We need the body that joins two wheel drives of a robot mower; 25,000 a year. Datum: x from the middle, y from the spring face, z from the foot.

- Each drive slides in from an end and hangs on a cover at x ±89.5, held by 3.9 x 38 tapping screws at (y, z) 4.6, 5.5; 110.4, 16.7; 92.7, 116.6; 4.6, 123.8. They reach 35.5 past the joint. The cover plugs 4 into the tower's mouth, and its 1.5 sponge cord seals on the joint face. At worst a wheel brings 120 N along y, at x ±135, and 6 N m about its axle.
- Drives fill y 4.6 to 111.3. Their 37.5 mm motors lie at y 29, z 35, almost meeting in the middle; the wheel axles, at y 63, z 91, end at x ±53.5.
- Chassis springs need hollow posts at x ±43.5, z 40: 16 outside, 12.4 bore, 35 long. Knock: 100 N near the tip.
- A chassis well, 80 wide, comes down to z 66.
- Eight 1.6 mm leads enter through a 17 x 14 opening at x 20, z 42, and must keep off the motors. A potted rubber boot seals the opening.

Outdoors, wet. Limits: y 130, z 145.

The drives bring their own bearings, so this part only has to locate covers, keep water out, take the springs and carry the wheels' loads between them. A wheel's 120 N, 46 mm past the joint, gives 5.5 N m there and less than 30 N of pull on a screw. Its 6 N m turns the cover's spigot against the mouth's walls, with under 70 N at some 90 mm apart. Both are harmless. ABS is stiff enough, in a black, UV-stabilised grade since plain ABS turns brittle in the sun, and 25,000 a year pays for a mould.

The well makes it a U: 93 mm between the towers, bridge top at z 61.5. The mould parts at y 57, across the towers, and a long core enters each end. Walls are 2.6 mm at the mouths and thicken inward with 0.55° of draft.

The posts taper out to 17.2 mm at the root. A 100 N knock 33 mm out gives 3.3 N m and about 8 MPa there. The wall behind them is thickened to about 4 mm, since it has to take that moment.

Each screw hole is stepped: 4.8 mm wide for 23 mm, then a 3.2 mm pilot. The wide part cores out what would be a thick boss. A duct behind the opening leads the wires round the motors, and combs in the towers grip them.

The part in CadQuery (millimetres):

```python
"""Housing."""

import math
import cadquery as cq

SIDES = (1, -1)  # right, left
LEAD_IN = 0.4
HALF = 89.5  # middle to a cover's joint face
DEPTH, HEIGHT, PARTING = 115, 130, 57
TOP_DEPTH, TOP_FALL = 94, 0.03  # the towers' tops fall both ways from the parting
KNEE_Z, TOE_Z = 55, 1
HEEL_Z = 13  # the underside rises to the back
WALL, DRAFT, CORE_DRAFT = 2.6, 1, 0.55
EDGE_R, CORNER_R, ROOT_R = 3.5, 4.5, 5.5
SIDE = [(0, TOE_Z, CORNER_R), (PARTING, 0, 0), (DEPTH, HEEL_Z, CORNER_R), (DEPTH, KNEE_Z, 0),  # y, z, radius
        (TOP_DEPTH, HEIGHT - (TOP_DEPTH - PARTING) * TOP_FALL, CORNER_R), (PARTING, HEIGHT, 0), (0, HEIGHT - PARTING * TOP_FALL, CORNER_R)]
GAP, BRIDGE = 93, 61.5  # between the towers, and the bridge's top, both at the parting
UNDERSIDE, UNDERSIDE_WIDE = 1.5, 91  # the bridge stands clear of the feet
STEP_Y, STEP_Z = 7, 7.5  # rebate under the bridge's front edge
REAR_STEP_WIDE = 101  # its like at the back cores out the ends of the screw bosses
POST_PITCH, POST_Z, POST_LENGTH, POST_D, POST_BORE = 87, 40, 35, 16, 12.4
BACKING, BACKING_TO, BACKING_Z = 4.4, 68, (22, 60)  # the front wall is thicker behind the posts
MARK_D, MARK_DEPTH = 8, 0.15  # ejector marks
MARKS = [(57, 119), (82, 119), (82, 9), (53, 58), (0, 14), (0, 53)]
GATE_PAD, GATE_PAD_Z, GATE_PAD_HIGH = (4, 10, 1.5), 81, 0.4  # on the parting line, on the left tower's face toward the gap
SEAM_WIDE, SEAM_HIGH = 0.5, 0.15  # the parting line shows across the saddle
SCREW_EDGE = 4.6  # cover screws from the outline
REAR_TOP, REAR_SCREW_DOWN = 4, 11.5  # at this corner of SIDE the screw lies lower, down the back edge
SCREW_LAND, SCREW_BLEND, SCREW_FLARE = 1.9, 4.3, 12  # the mouth's way round each screw
COVER_WELL, COVER_PILOT = (4.8, 23), (3.2, 13.5)  # across, deep: a stepped, drafted hole cores out each screw's boss
WINDOW_X, WINDOW_Z = 20, 42  # the harness's way through the front wall
WINDOW = (17, 14, 4)  # wide, high, radius
DUCT_R, DUCT_WALL, DUCT_FLOOR, DUCT_BACK, DUCT_TO = 19.5, 1.2, 29.5, 18, 40  # a duct behind the window keeps the leads off the motors
COMBS_Y, COMB_TOOTH, COMB_HIGH = (26, 80), (5, 1.6), 3.3  # two combs on each tower's inner wall grip its lead
COMB_Z, COMB_PITCH = 82, 3  # the highest wire, and from wire to wire
MOTOR_PINION = dict(module=0.6, teeth=12, shift=0.35, backlash=0.04)
FIRST_WHEEL = dict(module=0.6, teeth=76, shift=-0.35, backlash=0.1)
FIRST_PINION = dict(module=0.8, teeth=12, shift=0.35, backlash=0.04)
SECOND_WHEEL = dict(module=0.8, teeth=84, shift=-0.35, backlash=0.12)
SECOND_PINION = dict(module=1, teeth=25, shift=0.3, backlash=0.06)
OUTPUT_GEAR = dict(module=1, teeth=66, shift=-0.3, backlash=0.06)


def slope(degrees):
    return math.tan(math.radians(degrees))


def polar(radius, degrees, centre=(0, 0)):
    return centre[0] + radius * math.cos(math.radians(degrees)), centre[1] + radius * math.sin(math.radians(degrees))


def centres(pinion, wheel):
    return pinion["module"] * (pinion["teeth"] + wheel["teeth"]) / 2


AXLE = (63, 91)  # y, z of the wheel shafts
TO_SECOND, TO_FIRST, TO_MOTOR = -90, 155, -88  # the way from each axis to the next, from +y toward +z
SECOND = polar(centres(SECOND_PINION, OUTPUT_GEAR), TO_SECOND, AXLE)
FIRST = polar(centres(FIRST_PINION, SECOND_WHEEL), TO_FIRST, SECOND)
MESH_ROOM = 0.05
MOTOR = polar(centres(MOTOR_PINION, FIRST_WHEEL) + MESH_ROOM, TO_MOTOR, FIRST)
XH_WAYS = 4


def across(x, y=0, z=0):
    return cq.Plane.named("YZ", (x, y, z))


def facing(y, x=0, z=0):
    return cq.Plane.named("XZ", (x, y, z))


def turned(way, degrees):
    c, s = math.cos(math.radians(degrees)), math.sin(math.radians(degrees))
    return cq.Vector(way.x * c - way.y * s, way.x * s + way.y * c)


def in_and_out(points, k):
    """The directions of the edges that lead to point k and on from it."""
    here = points[k]
    return (here - points[k - 1]).normalized(), (points[(k + 1) % len(points)] - here).normalized()


def moved_in(corners, inset):
    """The corners (u, v, radius) of an anticlockwise outline, with every edge moved in by inset."""
    points = [cq.Vector(u, v) for u, v, _ in corners]
    moved = []
    for k, here in enumerate(points):
        a, b = in_and_out(points, k)
        spot = here + cq.Vector(0, 0, 1).cross(a + b) * (inset / (1 + a.dot(b)))
        radius = corners[k][2] and max(corners[k][2] - math.copysign(1, a.cross(b).z) * inset, 0)
        moved.append((spot.x, spot.y, radius))
    return moved


def outline(plane, corners, inset=0):
    """A closed wire on plane: the outline through corners, moved in by inset, with its corner radii."""
    corners = moved_in(corners, inset)
    points = [cq.Vector(u, v) for u, v, _ in corners]
    sketch = cq.Workplane(plane)
    for k, here in enumerate(points):
        radius = corners[k][2]
        a, b = in_and_out(points, k)
        reach = radius * abs(a.cross(b).z) / (1 + a.dot(b))
        start, end = here - a * reach, here + b * reach
        sketch = sketch.lineTo(start.x, start.y) if k else sketch.moveTo(start.x, start.y)
        if radius:
            middle = here + (b - a).normalized() * (radius * (math.sqrt(2 / (1 + a.dot(b))) - 1))
            sketch = sketch.threePointArc((middle.x, middle.y), (end.x, end.y))
    return sketch.close()


def oblong(wide, high, radius):
    return [(u * wide / 2, v * high / 2, radius) for u, v in ((-1, -1), (1, -1), (1, 1), (-1, 1))]


def box_corners(us, vs):
    return [(us[i], vs[j], 0) for i, j in ((0, 0), (1, 0), (1, 1), (0, 1))]


def drafted(plane, corners, depth, angle, inset=0):
    """An outline on plane, extruded by depth and narrowing by the draft angle."""
    far = cq.Plane(plane.origin + plane.zDir * depth, plane.xDir, plane.zDir)
    root = outline(plane, corners, inset).val()
    tip = outline(far, corners, inset + abs(depth) * slope(angle)).val()
    return cq.Workplane(obj=cq.Solid.makeLoft([root, tip], True))


def spread(plane, spots, piece):
    """Copies of a piece at spots on plane."""
    shape = piece.val()
    return cq.Workplane(plane).pushPoints(spots).eachpoint(lambda place: shape.moved(place), True)


def pegs(plane, spots, d, depth, angle=CORE_DRAFT, lead_in=0):
    """Round bosses or cored holes on plane, d across at their root and narrowing by the draft angle."""
    r, lean = d / 2, slope(angle)
    root = [(r + lead_in, 0), (r - lead_in * lean, math.copysign(lead_in, depth))] if lead_in else [(r, 0)]
    section = [(0, 0), *root, (r - abs(depth) * lean, depth), (0, depth)]
    peg = cq.Workplane("XZ").polyline(section).close().revolve(360, (0, 0, 0), (0, 1, 0))
    return spread(plane, spots, peg)


def round_screws():
    """The outline of a tower's mouth, which is the side outline led inside the four cover screws, and their places."""
    corners, screws, places = [], moved_in(SIDE, SCREW_EDGE), []
    for k, (y, z, radius) in enumerate(SIDE):
        if not radius:
            corners.append((y, z, 0))
            continue
        here, screw = cq.Vector(y, z), cq.Vector(*screws[k][:2])
        ways = [(cq.Vector(*SIDE[j % len(SIDE)][:2]) - here).normalized() for j in (k - 1, k + 1)]
        if k == REAR_TOP:
            here = here + ways[0] * REAR_SCREW_DOWN
            screw, ways[1] = here + turned(ways[0], -90) * SCREW_EDGE, ways[0] * -1
        flanks = [turned(way, turn * SCREW_FLARE) for way, turn in zip(ways, (-1, 1))]
        ends = [here + way * (((screw - here).dot(flank) + SCREW_LAND) / way.dot(flank)) for way, flank in zip(ways, flanks)]
        apex = screw + (flanks[0] + flanks[1]) * (SCREW_LAND / (1 + flanks[0].dot(flanks[1])))
        corners += [(ends[0].x, ends[0].y, SCREW_BLEND), (apex.x, apex.y, SCREW_LAND), (ends[1].x, ends[1].y, SCREW_BLEND)]
        if k == REAR_TOP:
            corners.append(SIDE[k])
        places.append((screw.x, screw.y))
    return corners, places


MOUTH, COVER_SCREWS = round_screws()
WINDOW_PLANE = facing(0, WINDOW_X, WINDOW_Z)


def saddle(wall=0):
    """The room between the towers, opening both ways from the parting; with wall, as the inside sees it."""
    reach, half, floor = DEPTH - PARTING + 5, GAP / 2 + wall, BRIDGE - wall
    keel = [(0, floor - half * slope(CORE_DRAFT), 0)] if wall else []
    corners = [(-half, floor, ROOT_R + wall), *keel, (half, floor, ROOT_R + wall), (half, 2 * HEIGHT, 0), (-half, 2 * HEIGHT, 0)]
    room = drafted(facing(PARTING + reach), corners, reach, DRAFT, -reach * slope(DRAFT))
    return room.union(room.mirror("XZ", (0, PARTING, 0)))


def above_underside():
    """The outline of all that lies above the bridge's underside."""
    toe, keel, heel = (cq.Vector(y, z + UNDERSIDE) for y, z, _ in SIDE[:3])
    front, back = toe + (keel - toe) * (STEP_Y / PARTING), heel + (keel - heel) * (STEP_Y / (DEPTH - PARTING))
    rise, back_z = STEP_Y * slope(DRAFT), HEEL_Z + STEP_Z - TOE_Z
    corners = [(-STEP_Y, STEP_Z + rise), (STEP_Y, STEP_Z - rise), (front.x, front.y), (keel.x, keel.y), (back.x, back.y),
               (DEPTH - STEP_Y, back_z - rise), (DEPTH + STEP_Y, back_z + rise), (DEPTH + STEP_Y, 2 * HEIGHT), (-STEP_Y, 2 * HEIGHT)]
    return [(y, z, 0) for y, z in corners]


def on_rim(edge):
    """Whether an edge of a housing half belongs to the saddle's rim."""
    centre = edge.Center()
    if abs(centre.x) >= GAP / 2 + EDGE_R or centre.z <= BRIDGE - EDGE_R or abs(centre.y - PARTING) <= 0.01:
        return False
    return centre.z > HEIGHT - 2 * CORNER_R or edge.BoundingBox().ylen < PARTING / 2


def housing_half(corners):
    """The U in front of the parting or behind it, with the saddle's rim rounded."""
    half = outline(across(-HALF), corners).extrude(2 * HALF).cut(saddle())
    return half.edges().filter(on_rim).fillet(EDGE_R)


def housing_skin():
    """The housing's outside, as one solid."""
    waist, rear, flare, ledge = UNDERSIDE_WIDE / 2, REAR_STEP_WIDE / 2, DEPTH * slope(DRAFT), DEPTH - STEP_Y + 1
    right = [(waist + flare, PARTING - DEPTH), (waist, PARTING), (waist + (ledge - PARTING) * slope(DRAFT), ledge),
             (rear, ledge), (rear + flare, ledge + DEPTH)]
    relief = (
        cq.Workplane("XY", origin=(0, 0, -BRIDGE / 2))
        .polyline([*right, *[(-x, y) for x, y in right[::-1]]])
        .close()
        .extrude(BRIDGE)
        .cut(outline(across(-HALF), above_underside()).extrude(2 * HALF))
    )
    posts = [(side * POST_PITCH / 2, POST_Z) for side in SIDES]
    gap = [(x, z, ROOT_R) for x, z, _ in box_corners((-GAP / 2, GAP / 2), (BRIDGE, 2 * HEIGHT))]
    seam = (
        outline(facing(PARTING + SEAM_WIDE / 2), gap, -WALL / 2)
        .extrude(SEAM_WIDE)
        .cut(outline(facing(PARTING + SEAM_WIDE), gap, SEAM_HIGH).extrude(2 * SEAM_WIDE))
        .intersect(cq.Workplane("XY").box(2 * HALF, 2 * DEPTH, HEIGHT - CORNER_R, centered=(True, True, False)))
    )
    gate_pad = drafted(across(-GAP / 2 - GATE_PAD_HIGH, PARTING, GATE_PAD_Z), oblong(*GATE_PAD), 2 * GATE_PAD_HIGH, 30)
    front, back = [SIDE[0], SIDE[1], SIDE[5], SIDE[6]], SIDE[1:6]
    return (
        housing_half(front)
        .union(housing_half(back))
        .cut(relief)
        .union(seam)
        .union(gate_pad)
        .union(pegs(facing(0), posts, POST_D + 2 * POST_LENGTH * slope(DRAFT), POST_LENGTH, DRAFT))
        .cut(pegs(facing(-POST_LENGTH), posts, POST_BORE, -POST_LENGTH))
        .faces("<Y")
        .edges()
        .chamfer(LEAD_IN)
        .cut(pegs(facing(0), list({(side * x, z) for x, z in MARKS for side in SIDES}), MARK_D, -MARK_DEPTH, 45))
    )


def duct():
    """The duct's wall: from the front wall under the window, round the motor, up to the roof"""
    face, knee, top = MOTOR[0] - DUCT_R, MOTOR[1] + DUCT_R * slope(45 / 2), BRIDGE + WALL
    corners = [(-WALL, DUCT_FLOOR, 0), (face, DUCT_FLOOR, WALL), (face, knee, DUCT_R), (DUCT_BACK, knee + DUCT_BACK - face, WALL),
               (DUCT_BACK, top, 0), (-WALL, top, 0)]
    inside = drafted(across(DUCT_TO), corners, -DUCT_TO, CORE_DRAFT, DUCT_WALL + DUCT_TO * slope(CORE_DRAFT))
    return drafted(across(0), corners, DUCT_TO, CORE_DRAFT).cut(inside)


def combs():
    """Teeth on the tower's inner wall, 0.2 closer than a wire is thick; the drive closes them"""
    heights = [COMB_Z - (k - 0.5) * COMB_PITCH for k in range(XH_WAYS + 1)]
    tooth = drafted(cq.Plane.named("XY"), oblong(*COMB_TOOTH, 0), COMB_HIGH, DRAFT)
    return spread(across(GAP / 2 + WALL), [(y, z) for y in COMBS_Y for z in heights], tooth)


def housing_room():
    """What the right side core forms: tower, half the bridge, duct, combs and the screw holes"""
    foot = UNDERSIDE_WIDE / 2 + WALL + PARTING * slope(DRAFT)
    floor = (
        cq.Workplane("XY", origin=(0, -DEPTH, -BRIDGE))
        .box(foot, 3 * DEPTH, 1.5 * BRIDGE, centered=False)
        .cut(drafted(across(foot), above_underside(), -foot, CORE_DRAFT, WALL))
    )
    return (
        drafted(across(HALF), MOUTH, -HALF, CORE_DRAFT, WALL)
        .cut(saddle(WALL))
        .cut(floor)
        .cut(drafted(across(0), box_corners((0, BACKING), BACKING_Z), BACKING_TO, CORE_DRAFT))
        .cut(duct())
        .cut(combs())
        .union(pegs(across(HALF), COVER_SCREWS, COVER_WELL[0], -COVER_WELL[1]))
        .union(pegs(across(HALF - COVER_WELL[1]), COVER_SCREWS, COVER_PILOT[0], -COVER_PILOT[1], CORE_DRAFT, LEAD_IN))
    )


room = housing_room()
result = (
    housing_skin()
    .cut(room)
    .cut(room.mirror("YZ"))
    .cut(drafted(WINDOW_PLANE, oblong(*WINDOW), -2 * WALL, DRAFT))
)
```
